- A hollow steel shaft turns a robot's forearm. This part holds the shaft's front bearing and the seal that keeps welding dust out.
- Datum: the front face of the elbow, which the part may not pass. The shaft's flange turns 2 mm ahead of it.
- Bearing: 60 x 78 x 10 mm, its rear side 23 mm behind the datum. The shaft slides in its inner ring; a reducer further back locates it lengthwise.
- Seal: 70 x 90 x 10 mm.
- Behind lies a barrel of 102 mm bore. Its 135 mm end flange begins 9 mm behind the datum and has eight M4 clearance holes on a 124 mm circle, 12° and 64° either side of top and bottom. The recess round it is 136 mm wide.
- Radial load up to about 5 kN at peak.
- 300 needed a year.

Everything here is round and must be concentric, so the part is turned from 6061 bar. A spigot of 101.96 mm enters the barrel's bore and puts the bearing on the barrel's axis.

The bearing rests against a shoulder 3 mm from the rear end, with a 73 mm opening behind it. Its seat is bored 0.04 mm under 78 mm, because aluminium expands more than the steel ring and would otherwise loosen when warm. Around it is a 12 mm wall. At 5 kN the seat's pressure is 5,000 / (78 × 10) = 6.4 MPa.

The seal sits in front, in its own 90 mm bore with a 1 mm lead-in, so dust meets it before the bearing.

The 9 mm flange fills the recess up to the datum. Its eight screw holes are counterbored 4.5 mm deep, so the M4 heads stay below the turning shaft flange.

CAD program (build123d, mm):

```python
"""Bearing carrier. z counts forward from its rear end, so the brief's datum lies at z = 26; y points up."""

import math
from collections import namedtuple
from types import SimpleNamespace as Sizes
from build123d import *

Holes = namedtuple("Holes", "face spots d depth kind sink fine", defaults=("clear", None, None))  # fine: the pitch, if not the usual one
Seat = namedtuple("Seat", "face steps ramp", defaults=(False,))  # steps: (diameter, depth from the face), widest first; ramp: an O-ring enters the last


def top(z, x=0, y=0):
    return Plane((x, y, z), (1, 0, 0), (0, 0, 1))  # u, v = x, y


def under(z, x=0, y=0):
    return Plane((x, y, z), (1, 0, 0), (0, 0, -1))  # u, v = x, -y


def left(y, x=0, z=0):
    return Plane((x, y, z), (1, 0, 0), (0, 1, 0))  # u, v = x, -z


def right(y, x=0, z=0):
    return Plane((x, y, z), (1, 0, 0), (0, -1, 0))  # u, v = x, z


def polar(radius, angle, u=0, v=0):
    return u + radius * math.cos(math.radians(angle)), v + radius * math.sin(math.radians(angle))


def ring(diameter, count, start=0):
    return [polar(diameter / 2, start + 360 * k / count) for k in range(count)]


CENTRE = [(0, 0)]
SHOULDER_X, SHOULDER_Z = 170, 445
FLANGE_X = 110
LEAD_IN, DRILL_POINT = 0.5, 0.3  # a 118 degree point is this part of the drill's diameter long
RAMP_L, RAMP_ANGLE = 2, 30  # leads an O-ring into its bore
RAMP_W = RAMP_L * math.tan(math.radians(RAMP_ANGLE))
SLIP, WIDE_SLIP = 0.04, 0.15  # a spigot is this much under a bored seat, and under a large milled one
JOURNAL_PLAY, BEARING_FLOAT, HOUSING_GRIP = 0.02, 0.5, 0.04
MARK_W, MARK_L = 3, 6  # each axis has a pair of notches, into which one gauge blade drops at its zero
PITCH = {3: 0.5, 4: 0.7, 5: 0.8, 6: 1, 8: 1.25, 10: 1.5, 12: 1.75, 14: 2, 16: 2, 20: 1.5}
CLEAR = {3: 3.4, 4: 4.5, 5: 5.5, 6: 6.6, 8: 9, 10: 11, 12: 13.5, 14: 15.5, 16: 18}
SERVO_130 = Sizes(name="Servo 130", frame=130, corner=160, flange=12, stator=128, square=161, drum=(124, 198), cap=(84, 221), pilot=(110, 5), pcd=145, screw=8,
                  shaft=22, shaft_l=45, key=(6, 2.5, 24), end_screw=5, sockets=[(108, 78, 26, 0), (179, 76, 20, 0)])
SERVO_80 = Sizes(name="Servo 80", frame=80, corner=102, flange=8, stator=74, square=98, drum=(76, 114), cap=(62, 125), pilot=(70, 3), pcd=90, screw=5,
                 shaft=19, shaft_l=35, key=(6, 2.5, 18), end_screw=4, sockets=[(64, 52, 18, 13), (105, 48, 16, 10)])
SERVO_60 = Sizes(name="Servo 60", frame=60, corner=80, flange=7, stator=62, square=88, drum=(57, 98), cap=(50, 108), pilot=(50, 3), pcd=70, screw=4,
                 shaft=14, shaft_l=30, key=(5, 2, 16), end_screw=4, sockets=[])
SERVO_40 = Sizes(name="Servo 40", frame=40, corner=53, flange=5, stator=58, square=76, drum=(38, 86), cap=(35, 96), pilot=(30, 2.5), pcd=46, screw=3,
                 shaft=8, shaft_l=20, key=(3, 1.2, 12), end_screw=3, sockets=[(52, 25, 24, 9)])
RV_40 = Sizes(servo=SERVO_130, start=45, seat=70, flange_t=24, end=104, face=110, flange=190, body=160, output=138, pcd=175, screw=8,
              out_pcd=90, out_screw=14, module=1, gear=(88, 98), o_ring=157, face_ring=132, screw_ring=16,
              sleeve=35, sleeve_end=53, seal=(35, 52, 7), wall=20)
RV_20 = Sizes(servo=SERVO_80, start=18, seat=35, flange_t=20, end=71, face=77, flange=145, body=122, output=110, pcd=134, screw=6,
              out_pcd=70, out_screw=10, module=0.8, gear=(58, 66), o_ring=119, face_ring=105, screw_ring=12,
              sleeve=30, sleeve_end=40, seal=(30, 47, 7), wall=16)
PINION_TEETH = 18
RUN_OUT_W, RUN_OUT_DEPTH = 5, 3.5  # a groove at the floor of a pinion's bore, into which keyway and grinding wheel run out
WAVE_J4 = Sizes(servo=SERVO_60, ratio=80, plate=12, flange=79, flange_t=8, pcd=71, screw=4, pilot=54, body=62, body_l=29,
                output=38, face=34, out_pcd=27, out_screw=5, generator=42, face_ring=58, centre_ring=9)
WAVE_J6 = Sizes(servo=SERVO_40, ratio=50, plate=8, flange=72, flange_t=7, pcd=65, screw=3, pilot=38, body=58, body_l=31,
                output=36, face=36, out_pcd=17, out_screw=4, generator=33, face_ring=52, centre_ring=8)
WAVE_J5 = Sizes(ratio=80, flange=80, flange_t=5, pcd=74, screw=3, body=66, body_l=7, output=58, face=11, out_pcd=48, out_screw=3,
                generator=38, face_ring=62)
WAVE_OUT_SCREWS = 6
OUTPUT_SPIGOT = 3
J1_MOTOR_Z = 215
LOOP_CLIP = Sizes(bore=7, width=10, reach=11, screw=4)


def wave_output_spots(wave):
    return ring(wave.out_pcd, WAVE_OUT_SCREWS, 180 / WAVE_OUT_SCREWS)


HEAD_RIGHT = -58
J2_MOTOR_Y = 44
BELL_D = 162
BELL_NECK = 34
BELL_ROOM_D = 152
BELL_ROOF = 24
TURRET_SEATS = {
    "J1 bell": Seat(under(J1_MOTOR_Z - BELL_NECK), [(BELL_D, 22)]),
    "J2 reducer": Seat(right(HEAD_RIGHT, SHOULDER_X, SHOULDER_Z), [(RV_40.flange + 2, J2_MOTOR_Y - HEAD_RIGHT - RV_40.seat),
                                                                   (RV_40.body, J2_MOTOR_Y - HEAD_RIGHT - RV_40.start)], ramp=True),
    "J2 motor": Seat(left(J2_MOTOR_Y, SHOULDER_X, SHOULDER_Z), [(SERVO_130.pilot[0], 6), (RV_40.seal[1], 16), (44, RV_40.wall)]),
}
NOSE_X = 260
BARREL_D, BARREL_BORE, BARREL_FLANGE, BARREL_FLANGE_T, BARREL_X = 112, 102, 135, 6, 127  # holds the J4 drive
CARRIER_T, CARRIER_L, BARREL_PCD = 9, 26, 124
BARREL_SPOTS = [polar(BARREL_PCD / 2, side + step) for side in (90, 270) for step in (-64, -12, 12, 64)]  # between the collar's screws
J4_BEARING, J4_SEAL = (60, 78, 10), (70, 90, 10)
J4_BEARING_X = NOSE_X - 23
J4_SEAT_X = BARREL_X + WAVE_J4.plate
GUIDE_D = 76
GUIDE_WALL = 4
GUIDE_Z = (-6, 59)
GUIDE_HUB_Z = 25
GUIDE_CLIP_Z = 42
SHAFT_D, SHAFT_BORE, SHAFT_WEB, SHAFT_FLANGE, SHAFT_FACE_X = 45, 37, 6, 130, 271  # J4 shaft
COLLAR_SPOTS = [polar(59, side + step) for side in (90, 270) for step in (-24, 0, 24)]
FOREARM_SIDE = 51
J5_BEARING = (40, 52, 7)
INPUT_BEARING = (8, 19, 6)
INPUT_BOSS_D = 25
CAP_T, CAP_LIP, CAP_SPIGOT, CAP_BORE = 2.5, 1, 1.5, 16
LEAD_DRUM_D = 44
TRAY_T = 6.5
WRIST_R = 38
WRIST_X = (-53, 52)
WRIST_SPIGOT_Y = 35
TRUNNION_BORE = 24
TRUNNION_HEAD = (LEAD_DRUM_D, TRAY_T)
J6_SPIGOT_D = 59
LEAD_DRUM_H = 8.5
J6_SEAT_X = WRIST_X[1] + WAVE_J6.plate
FLANGE_D = 50
FLANGE_RECESS = (25, 10)
FLANGE_T = FLANGE_X - J6_SEAT_X - WAVE_J6.face
J6_RIM = WAVE_J6.plate + WAVE_J6.flange_t
BARREL_L = NOSE_X - CARRIER_T - BARREL_X
CARRIER_HOLES = Holes(top(CARRIER_L), BARREL_SPOTS, CLEAR[4], CARRIER_T, sink=(8, 4.5))
SHAFT_X = J4_SEAT_X + WAVE_J4.face
SHAFT_L = SHAFT_FACE_X - SHAFT_X
SHAFT_HOLES = {
    "reducer": Holes(under(0), wave_output_spots(WAVE_J4), CLEAR[WAVE_J4.out_screw], SHAFT_WEB),
    "guide": Holes(left(SHAFT_D / 2, z=GUIDE_CLIP_Z), CENTRE, LOOP_CLIP.screw, 5, "tap through"),
    "forearm": Holes(top(SHAFT_L), COLLAR_SPOTS, 6, 9, "tap through"),
    "barrel screws": Holes(top(SHAFT_L), BARREL_SPOTS, 9, 9),  # notches that pass them
}
TRUNNION_L = FOREARM_SIDE - WRIST_SPIGOT_Y + BEARING_FLOAT + TRUNNION_HEAD[1]
HOLDER_T = 22
HOLDER_BORE = 36
SHANK_D, INSULATOR_COLLAR = 32, (60, 8)  # the insulator keeps the welding current out of the arm
DOWN = (Align.CENTER, Align.CENTER, Align.MAX)
CUT = Mode.SUBTRACT


def sketch(outline, plane=Plane.XY):
    """The face inside an outline: arcs on its circles, and tangents between them."""
    normals = []
    for (u0, v0, r0), (u1, v1, r1) in zip(outline, outline[1:] + outline[:1]):
        normals.append(math.degrees(math.atan2(v1 - v0, u1 - u0) - math.acos((r0 - r1) / math.hypot(u1 - u0, v1 - v0))))
    with BuildSketch(plane) as face:
        with BuildLine():
            for k, (u, v, r) in enumerate(outline):
                come, go, (u1, v1, r1) = normals[k - 1], normals[k], outline[(k + 1) % len(outline)]
                turn = (go - come) % 360 - (360 if r < 0 else 0)
                ThreePointArc(polar(r, come, u, v), polar(r, come + turn / 2, u, v), polar(r, go, u, v))
                Line(polar(r, go, u, v), polar(r1, go, u1, v1))
        make_face()
    return face.sketch


def prism(plane, outline, height, draft=0, edge=0):
    """An outline (or one circle) drawn out from its plane, with draft and a rounded far edge."""
    way = plane.z_dir * math.copysign(1, height)
    with BuildPart() as body:
        if len(outline) == 1:
            u, v, r = outline[0]
            add(turned([(0, 0), (r, 0), (r - abs(height) * math.tan(math.radians(draft)), height), (0, height)], plane * Pos(u, v)))
        else:
            face = sketch(outline, plane).face()
            extrude(face if face.normal_at().dot(way) > 0 else -face, abs(height), taper=draft)
        if edge:
            fillet(body.faces().sort_by(Axis(plane.origin, way))[-1].edges(), edge)
    return body.part


def turned(profile, place=Plane.XY, arc=360):
    """A body of revolution about the place's z. A profile point is (radius, z), or (radius, z, c): chamfered by c, or rounded if c is negative."""
    with BuildPart() as body:
        with BuildSketch(Plane.XZ) as half:
            Polygon(*[point[:2] for point in profile], align=None)
            for r, z, c in (point for point in profile if len(point) == 3):
                corner = half.vertices().sort_by_distance((r, z))[0]
                chamfer(corner, c) if c > 0 else fillet(corner, -c)
        revolve(axis=Axis.Z, revolution_arc=arc)
    return place * body.part


def pitch(holes):
    return holes.fine or PITCH.get(holes.d, 0)


def tap_drill(holes):
    return round(holes.d - pitch(holes) + 0.01, 1)


def drilled_depth(holes):
    """How deep the drill's full diameter goes under a blind thread or a reamed hole."""
    return holes.depth + {"tap": 2 * pitch(holes), "ream": 1}.get(holes.kind, 0)


def drill(*groups):
    """Cuts groups of holes in the part that is being built."""
    for holes in groups:
        with Locations([holes.face * Pos(u, v) for u, v in holes.spots]):
            Cylinder(holes.d / 2, holes.depth, align=DOWN, mode=CUT)
            if holes.kind == "tap":
                Cylinder(tap_drill(holes) / 2, drilled_depth(holes), align=DOWN, mode=CUT)
            if holes.kind == "blind":
                with Locations((0, 0, -holes.depth)):
                    Cone(0, holes.d / 2, DRILL_POINT * holes.d, align=DOWN, mode=CUT)
            if holes.sink:
                Cylinder(holes.sink[0] / 2, holes.sink[1], align=DOWN, mode=CUT)


def mark_line(mark):
    """The middle of a notch, from its mouth to the centre of its round floor."""
    return [polar(r, mark.angle) for r in (mark.mouth, mark.floor + math.copysign(MARK_W / 2, mark.mouth - mark.floor))]


def notch(*marks):
    """Cuts zero marks in the part that is being built."""
    for mark in marks:
        add(prism(mark.face, [(u, v, MARK_W / 2) for u, v in mark_line(mark)], -MARK_L), mode=CUT)


def stepped(steps, z=0):
    """A bore's profile from its low mouth up, each step with its lead-in."""
    profile = []
    for d, end in steps:
        profile, z = profile + [(d / 2, z, LEAD_IN), (d / 2, end)], end
    return profile


def keyway_end(servo):
    return servo.shaft_l - RUN_OUT_W


def pinion_profile(rv):
    servo, start, (low, high) = rv.servo, rv.servo.pilot[1] + 2, rv.gear
    tip, neck = rv.module * (PINION_TEETH / 2 + 1), rv.module * (PINION_TEETH / 2 - 1.5)
    outside = [(rv.sleeve / 2, start, LEAD_IN), (rv.sleeve / 2, rv.sleeve_end - 4), (rv.sleeve / 2 - 1.5, rv.sleeve_end), (neck, rv.sleeve_end),
               (neck, low - 1), (tip, low - 1), (tip, high + 1, LEAD_IN)]
    hole, groove = CLEAR[servo.end_screw] / 2, servo.shaft / 2 + RUN_OUT_DEPTH
    return outside, [(servo.shaft / 2, start, LEAD_IN), (servo.shaft / 2, keyway_end(servo)), (groove, keyway_end(servo)), (groove, servo.shaft_l),
                     (hole, servo.shaft_l), (hole, high + 1)]


def spigot(d, play=SLIP):
    return (d - play) / 2


MOTOR_STEPS = TURRET_SEATS["J2 motor"].steps
BEARING_Z, COLLAR_Z = J4_BEARING_X - SHAFT_X, SHAFT_L - SHAFT_HOLES["forearm"].depth
JOURNAL_END = BEARING_Z + J4_BEARING[2] + BEARING_FLOAT
CARRIER_SHOULDER = J4_BEARING_X - NOSE_X + CARRIER_L
J4_JOURNAL, J5_JOURNAL = (spigot(size[0], JOURNAL_PLAY) for size in (J4_BEARING, J5_BEARING))
J4_HOUSING = (J4_BEARING[1] - HOUSING_GRIP) / 2  # P7, as the carrier is aluminium
CAP_MOUTH = CAP_T - CAP_LIP - INPUT_BEARING[2]
PROFILES = {
    "Motor bell": (
        [(BELL_D / 2 - 1, 0, 1), (BELL_D / 2 - 1, BELL_NECK - 22), (spigot(BELL_D, WIDE_SLIP), BELL_NECK - 20), (spigot(BELL_D, WIDE_SLIP), BELL_NECK),
         (RV_40.flange / 2, BELL_NECK, LEAD_IN), (RV_40.flange / 2, RV_40.seat, LEAD_IN)],
        stepped([*MOTOR_STEPS[:2], (MOTOR_STEPS[2][0], BELL_ROOF)])
        + [(BELL_ROOM_D / 2, BELL_ROOF), (BELL_ROOM_D / 2, RV_40.start - 1), (RV_40.body / 2, RV_40.start - 1), (RV_40.body / 2, RV_40.seat - RAMP_L),
           (RV_40.body / 2 + RAMP_W, RV_40.seat)]),
    "Large pinion": pinion_profile(RV_40),
    "Small pinion": pinion_profile(RV_20),
    "J4 barrel": (
        [(BARREL_D / 2 - 1, 0, 1), (BARREL_D / 2 - 1, BARREL_L - 26), (spigot(BARREL_D, WIDE_SLIP), BARREL_L - 24),
         (spigot(BARREL_D, WIDE_SLIP), BARREL_L - BARREL_FLANGE_T), (BARREL_FLANGE / 2, BARREL_L - BARREL_FLANGE_T, LEAD_IN), (BARREL_FLANGE / 2, BARREL_L, LEAD_IN)],
        stepped([(SERVO_60.pilot[0], WAVE_J4.plate - 3)]) + [(WAVE_J4.pilot / 2, WAVE_J4.plate - 3), (WAVE_J4.pilot / 2, WAVE_J4.plate, LEAD_IN),
                                                             (BARREL_BORE / 2, WAVE_J4.plate), (BARREL_BORE / 2, BARREL_L, LEAD_IN)]),
    "Bearing carrier": (
        [(spigot(BARREL_BORE), 0, 1), (spigot(BARREL_BORE), CARRIER_L - CARRIER_T), (BARREL_FLANGE / 2, CARRIER_L - CARRIER_T, LEAD_IN),
         (BARREL_FLANGE / 2, CARRIER_L, LEAD_IN)],
        stepped([(J4_BEARING[1] - 5, CARRIER_SHOULDER)]) + [(J4_HOUSING, CARRIER_SHOULDER), (J4_HOUSING, CARRIER_L - J4_SEAL[2], LEAD_IN),
                                                            (J4_SEAL[1] / 2, CARRIER_L - J4_SEAL[2]), (J4_SEAL[1] / 2, CARRIER_L, 1)]),
    "J4 shaft": (
        [(SHAFT_D / 2, -OUTPUT_SPIGOT, LEAD_IN), (SHAFT_D / 2, BEARING_Z - 2), (J4_JOURNAL, BEARING_Z - 2, 1), (J4_JOURNAL, JOURNAL_END),
         (J4_BEARING[0] / 2 + 2.5, JOURNAL_END), (J4_SEAL[0] / 2, JOURNAL_END + 3.5), (J4_SEAL[0] / 2, COLLAR_Z),
         (spigot(SHAFT_FLANGE, WIDE_SLIP), COLLAR_Z, LEAD_IN), (spigot(SHAFT_FLANGE, WIDE_SLIP), SHAFT_L, 1)],
        stepped([(WAVE_J4.output, 0)], -OUTPUT_SPIGOT) + [(0, 0), (0, SHAFT_WEB), (SHAFT_BORE / 2, SHAFT_WEB), (SHAFT_BORE / 2, SHAFT_L, 1)]),
    "Guide drum": (
        [(GUIDE_D / 2, GUIDE_Z[0], 1.5), (GUIDE_D / 2, GUIDE_Z[1], LEAD_IN)],
        stepped([(GUIDE_D - 2 * GUIDE_WALL, GUIDE_HUB_Z), (SHAFT_D + WIDE_SLIP, GUIDE_Z[1])], GUIDE_Z[0])),
    "Trunnion": (
        [(J5_JOURNAL, 0, LEAD_IN), (J5_JOURNAL, TRUNNION_L - TRUNNION_HEAD[1]),
         (TRUNNION_HEAD[0] / 2, TRUNNION_L - TRUNNION_HEAD[1]), (TRUNNION_HEAD[0] / 2, TRUNNION_L, LEAD_IN)],
        [(TRUNNION_BORE / 2, 0, LEAD_IN), (TRUNNION_BORE / 2, TRUNNION_L, LEAD_IN)]),
    "Lead drum": (
        [(TRUNNION_HEAD[0] / 2, 0), (TRUNNION_HEAD[0] / 2, LEAD_DRUM_H, LEAD_IN)],
        [(TRUNNION_BORE / 2, 0), (TRUNNION_BORE / 2, LEAD_DRUM_H)]),
    "Input cap": (
        [(INPUT_BOSS_D / 2, CAP_MOUTH, LEAD_IN), (INPUT_BOSS_D / 2, -CAP_SPIGOT), (spigot(WAVE_J5.output), -CAP_SPIGOT, LEAD_IN), (spigot(WAVE_J5.output), 0),
         (WAVE_J5.flange / 2, 0), (WAVE_J5.flange / 2, CAP_T, 0.3)],
        stepped([(INPUT_BEARING[1], CAP_T - CAP_LIP)], CAP_MOUTH) + [(CAP_BORE / 2, CAP_T - CAP_LIP), (CAP_BORE / 2, CAP_T)]),
    "J6 motor plate": (
        [(spigot(J6_SPIGOT_D), -2.5, LEAD_IN), (spigot(J6_SPIGOT_D), 0), (WRIST_R, 0), (WRIST_R, J6_RIM, LEAD_IN)],
        stepped([(SERVO_40.corner + 1, 0), (SERVO_40.pilot[0], WAVE_J6.plate - 3)], -2.5)
        + [(WAVE_J6.pilot / 2, WAVE_J6.plate - 3), (WAVE_J6.pilot / 2, WAVE_J6.plate, LEAD_IN), (WAVE_J6.flange / 2 + 0.25, WAVE_J6.plate),
           (WAVE_J6.flange / 2 + 0.25, J6_RIM, LEAD_IN)]),

    "Torch insulator": (
        [(spigot(HOLDER_BORE), -INSULATOR_COLLAR[1], LEAD_IN), (spigot(HOLDER_BORE), HOLDER_T), (INSULATOR_COLLAR[0] / 2, HOLDER_T),
         (INSULATOR_COLLAR[0] / 2, HOLDER_T + INSULATOR_COLLAR[1])],
        [((SHANK_D + SLIP) / 2, -INSULATOR_COLLAR[1], LEAD_IN), ((SHANK_D + SLIP) / 2, HOLDER_T + INSULATOR_COLLAR[1], LEAD_IN)]),
    "Tool flange": (
        [(FLANGE_D / 2, -OUTPUT_SPIGOT, LEAD_IN), (FLANGE_D / 2, FLANGE_T, LEAD_IN)],
        stepped([(WAVE_J6.output, 0)], -OUTPUT_SPIGOT) + [(0, 0), (0, FLANGE_T - FLANGE_RECESS[1]), (FLANGE_RECESS[0] / 2, FLANGE_T - FLANGE_RECESS[1]),
                                                          (FLANGE_RECESS[0] / 2, FLANGE_T, LEAD_IN)]),
}


def turned_piece(name, *holes, marks=()):
    outside, inside = PROFILES[name]
    with BuildPart() as piece:
        add(turned(outside + inside[::-1]))
        drill(*holes)
        notch(*marks)
    return piece.part


result = turned_piece('Bearing carrier', CARRIER_HOLES)
```
